This shaft carries one drive wheel of a 200 kg transport robot and turns it. Distances run outward from the inboard face of the hub bearing.

- Bearing: 25 mm bore, from 0 to 20.6 mm; its inner ring must be held endways.
- Wheel hub: 20 mm bore, from 20.6 to 46.6 mm, with a keyway 6 mm wide and 2.8 mm deep. The wheel comes off outward for service.
- Drive: a floating coupling disc, 42 mm outside and 26 mm inside. Its face is at -8.8 mm, and a tang 9.96 mm wide and 5 mm long crosses that face. The disc needs 0.4 mm of end play.
- The reducer's 14 mm shaft reaches to 4.6 mm; its key stands up to 9.3 mm from the axis. Neither may touch the axle.
- The housing's bore inboard of the bearing is 44 mm.
- Loads: 30 N m peak; 600 N radial and 300 N sideways at a tyre radius of 82.5 mm.
- 400 a year.

The axle must join a floating coupling to a removable wheel within 54.5 mm. I turn it from C45, mill slot and keyseat, and grind the seats.

The 42 mm head has a slot 10 mm wide and 5 mm deep for the tang. Behind it, a 20 mm bore clears the reducer's key by 0.7 mm and the shaft's end by 1 mm.

A 31 mm collar stops the bearing's inner ring. The bearing seat ends 0.5 mm short of the ring's outer face, and the wheel seat 0.5 mm short of the hub's. An M8 screw in the end, with a 32 mm washer under its head, can therefore clamp hub and ring against the collar.

The sideways load gives 300 N × 82.5 mm = 24.8 N m. On the 20 mm seat, less its 6.8 mm core hole, that is about 32 MPa of bending, to which the 30 N m add 19 MPa of shear. A 6 mm key, 20 mm long, drives the wheel.

The part in build123d (millimetres):

```python
"""Axle. The coupling's disc drives it by the slot across its head, and a key drives the wheel. Its bore clears the reducer's shaft and key all round.
z runs outward from the robot's middle; the bearing's inboard face is at z = 233.4."""

from build123d import *

WHEEL_W = 50
TRACK = 510
WHEEL_OUT = (TRACK + WHEEL_W) / 2
HUB_BORE = 20
ARM_IN, ARM_T = 208, 8
ARM_OUT = ARM_IN + ARM_T
SPIGOT_L = 3
SHAFT_AT = ARM_IN + SPIGOT_L + 1  # shoulder of the reducer's shaft
BEARING_BORE = 25
BEARING_W = 20.6
HUB_AT = ARM_OUT + 38
BEARING_AT = HUB_AT - BEARING_W
OLDHAM_D = 42
OLDHAM_BORE = 26
TONGUE_L = 7
TANG_W = 10
TANG_L = 5
DISC_WEB = 5.2
DISC_GAP = 0.4
DISC_AT = SHAFT_AT + TONGUE_L + DISC_GAP  # floor of its slot
COLLAR_D, COLLAR_L, AXLE_BORE, AXLE_BORE_L, AXLE_THREAD_L, AXLE_END = 31, 1, 20, 14, 18, WHEEL_OUT - 0.5
WHEEL_KEY = 6
WHEEL_KEY_L = 20
WHEEL_KEY_SUNK = 3.5
WHEEL_KEY_AT = HUB_AT + 13
AXLE_SEAT = BEARING_BORE + 0.01
AXLE_NOSE = HUB_BORE - 0.02
AXLE_START, AXLE_STEP = DISC_AT + DISC_WEB + DISC_GAP, HUB_AT - 0.5
EDGE = 0.5  # lead-in chamfer of turned pieces
UP = (0, 0, 1)
LEFT = (1, 0, 0)


def turned(outline, broken=(), edge=EDGE):
    """A round piece from the corners (diameter, z) of its section; those whose numbers are in broken get a chamfer."""
    with BuildPart() as piece:
        with BuildSketch(Plane.XZ) as section:
            Polygon(*[(d / 2, z) for d, z in outline], align=None)
            for k in broken:
                chamfer(section.vertices().sort_by_distance((outline[k][0] / 2, outline[k][1]))[0], edge)
        revolve(axis=Axis.Z)
    return piece.part


def keyseat(radius, sunk, middle, length, width):
    """The room of a round-ended key on the +x side of a shaft."""
    with BuildPart() as seat:
        with BuildSketch(Plane((radius - sunk, 0, middle), x_dir=UP, z_dir=LEFT)):
            SlotOverall(length, width)
        extrude(amount=width)
    return seat.part


def cross_slot(width, deep):
    """The section of a slot that opens downward from y = 0, with a lead-in at its mouth."""
    half = [(width / 2 + EDGE, 0), (width / 2, EDGE), (width / 2, deep)]
    with BuildSketch() as slot:
        Polygon(*half, *[(-x, y) for x, y in half[::-1]], align=None)
    return slot.sketch


back, recess, floor = BEARING_AT - COLLAR_L, AXLE_START + TANG_L, AXLE_START + AXLE_BORE_L
outside = [(OLDHAM_D, AXLE_START), (OLDHAM_D, back), (COLLAR_D, back), (COLLAR_D, BEARING_AT), (AXLE_SEAT, BEARING_AT), (AXLE_SEAT, AXLE_STEP), (AXLE_NOSE, AXLE_STEP), (AXLE_NOSE, AXLE_END)]
thread = [(8, AXLE_END), (8, AXLE_END - AXLE_THREAD_L), (6.8, AXLE_END - AXLE_THREAD_L), (6.8, floor)]
bore = [(AXLE_BORE, floor), (AXLE_BORE, recess), (OLDHAM_BORE, recess), (OLDHAM_BORE, AXLE_START)]
blank, seat = turned(outside + thread + bore, (0, 1, 5, 7, 15)), keyseat(HUB_BORE / 2, WHEEL_KEY_SUNK, WHEEL_KEY_AT, WHEEL_KEY_L, WHEEL_KEY)
slot = cross_slot(TANG_W, TANG_L)
with BuildPart() as axle:
    add(blank)
    add(seat, mode=Mode.SUBTRACT)
    with BuildSketch(Plane.XZ):
        with Locations((0, AXLE_START)):
            add(slot)
    extrude(amount=OLDHAM_D, both=True, mode=Mode.SUBTRACT)

result = axle.part
```
